- Stands between a robot's tool face and a wide vacuum gripper. Datum: the tool face z 0, gripper toward +z.
- Tool face: 80 mm pilot bore 8 deep; six M10 threads on 125, first at 30°; 10 mm pin at radius 62.5, 0°. Its outside is 190 mm, with a 160 spigot.
- Gripper roof: 80 mm pilot bore 5 deep; six M10 threads on 226, first at 0°; 10 mm pin on 226 at -30°.
- The gripper must come off whole, with its screws reached from the robot's side. They are 40 long with 2 mm washers.
- Gripper and pack weigh about 1.7 kN and may be held out level. Peak twist 1,500 N m.
- Weight here loads every axis.
- 60 yearly.

The screws to the gripper must be reached from the robot's side, so their circle lies on a rim outside the body. The piece is a 160 mm column with a 252 mm rim, turned from 6061-T6. It weighs about 5.5 kg before drilling; steel would be nearly three times that.

The rim is 16 thick and starts 60 mm from the tool face. A 40 mm screw with its head is 50 long, so it goes in from the side. The height is 76 from face to face, and 86 over the two pilots.

The screws to the robot go in from the gripper's end and sink 21 mm, clear of the roof. Six at 40 kN hold 6 x 40 kN x 0.15 x 62.5 mm = 2,250 N m, above the 1,500 peak. All twelve bear on washers, which spares the aluminium.

Short pilots, 6 and 4 mm long, centre both ends, and a pin hole at each fixes the angle, so a refitted gripper comes back to its place.

The part in CadQuery (millimetres):

```python
"""Tool adapter."""

import math
import cadquery as cq

LEAD = 0.5  # lead-in chamfer of seats, spigots and shaft ends
PLAY = 0.05  # spigots and running pins are this much under their bores
M10_CLEAR = 11
WASHER_D = 20
DOWEL_L = 20

TOOL_BOLTS_D = 125
TOOL_PILOT = 80
TOOL_PIN = 10
TOOL_PIN_X = 62.5
ADAPTER_D, ADAPTER_H, ADAPTER_RIM, ADAPTER_RIM_T = 160, 76, 252, 16
ADAPTER_BOLTS_D, ADAPTER_DOWEL = 226, 10  # screwed from the robot's side (-z): the gripper comes off as a whole
POINT = 0.3  # a drill's point, in diameters
ADAPTER_GRIP = 55


def drilled(d, depth, way):
    """A blind hole with the drill's point, from the origin up (way = 1) or down (way = -1)."""
    return (
        cq.Workplane("XZ")
        .polyline([(0, 0), (d / 2, 0), (d / 2, way * depth), (0, way * (depth + POINT * d))])
        .close()
        .revolve(360, (0, 0), (0, 1))
    )


pilot_r, body_r, rim_r = (TOOL_PILOT - PLAY) / 2, ADAPTER_D / 2, ADAPTER_RIM / 2
rim_z = ADAPTER_H - ADAPTER_RIM_T

# The half section of a round piece, with its edges chamfered
adapter = (
    cq.Workplane("XZ")
    .polyline([
        (0, -6),
        (pilot_r - LEAD, -6),
        (pilot_r, -6 + LEAD),
        (pilot_r, 0),
        (body_r - LEAD, 0),
        (body_r, LEAD),
        (body_r, rim_z),
        (rim_r - LEAD, rim_z),
        (rim_r, rim_z + LEAD),
        (rim_r, ADAPTER_H - LEAD),
        (rim_r - LEAD, ADAPTER_H),
        (pilot_r, ADAPTER_H),
        (pilot_r, ADAPTER_H + 4 - LEAD),
        (pilot_r - LEAD, ADAPTER_H + 4),
        (0, ADAPTER_H + 4),
    ])
    .close()
    .revolve(360, (0, 0), (0, 1))
)

# Clearance holes: the tool's bolts are sunk, the rim's are not
top = cq.Workplane("XY", origin=(0, 0, ADAPTER_H))
adapter = (
    adapter.copyWorkplane(top)
    .polarArray(TOOL_BOLTS_D / 2, 30, 360, 6)
    .cboreHole(M10_CLEAR, WASHER_D + 2, ADAPTER_H - ADAPTER_GRIP)
)
adapter = (
    adapter.copyWorkplane(top)
    .polarArray(ADAPTER_BOLTS_D / 2, 0, 360, 6)
    .hole(M10_CLEAR)
)

# Dowel holes
dowel_x = ADAPTER_BOLTS_D / 2 * math.cos(math.radians(-30))
dowel_y = ADAPTER_BOLTS_D / 2 * math.sin(math.radians(-30))
adapter = adapter.cut(
    drilled(ADAPTER_DOWEL, DOWEL_L / 2 + 2, -1).translate((dowel_x, dowel_y, ADAPTER_H))
)
adapter = adapter.cut(drilled(TOOL_PIN, 12, 1).translate((TOOL_PIN_X, 0, 0)))

result = adapter
```
